- Keeps a camera's glass in place on an underwater housing while it is out of the water. At depth the water itself presses the glass home.
- Datum: centre of the glass, on the housing's front face.
- Front face: 66 x 33 mm with 9 mm corners. M2 threads at x = ±29.4, y = ±5 mm.
- Glass: 52 x 28.5 mm, level with the face. A rubber seal behind it pushes outward with an estimated 100 N.
- A shell in front leaves 1.7 mm of room over the glass. Its viewing tunnel ends there, 45.5 x 20 mm, and must not be narrowed. Over the screws the shell leaves 4 mm.
- Sits in the camera's view, in sea water.
- 4,000 a year.

Only 1.7 mm is free in front of the glass, which points to a flat plate. It is 1.5 mm sheet, cut by laser to the outline of the housing's face.

The opening is 46.5 x 22 mm. That is wider than the viewing tunnel on every side, so it hides nothing, and it still covers the glass by 2.75 mm at the ends and 3.25 mm above and below. Four 2.3 mm holes take the M2 screws. Their pan heads are 1.6 mm high and so end 3.1 mm from the housing's face, within the 4 mm that is free there.

The seal's push puts 50 N on each end, about 5 mm inside the screws. Over the 25 mm of sheet between and beside the holes, the stress is 50 x 5 / (25 x 1.5² / 6) = 27 MPa. Aluminium 5052 bears that easily and resists the sea. It is anodised black, because a bright edge so near the lens would throw light into the picture.

CAD program (build123d, mm):

```python
"""Window retainer."""

from build123d import *

SNOUT = (66, 33, 9)
RETAINER_T, RETAINER_OPENING, RETAINER_SCREWS = 1.5, (46.5, 22), (29.4, 5)
SIDES = (1, -1)


def retainer_screws():
    return [(a * RETAINER_SCREWS[0], b * RETAINER_SCREWS[1]) for a in SIDES for b in SIDES]


with BuildPart() as part:
    with BuildSketch():
        RectangleRounded(*SNOUT)
        RectangleRounded(*RETAINER_OPENING, 1.5, mode=Mode.SUBTRACT)
        with Locations(retainer_screws()):
            Circle(1.15, mode=Mode.SUBTRACT)
    extrude(amount=RETAINER_T)

result = part.part
```
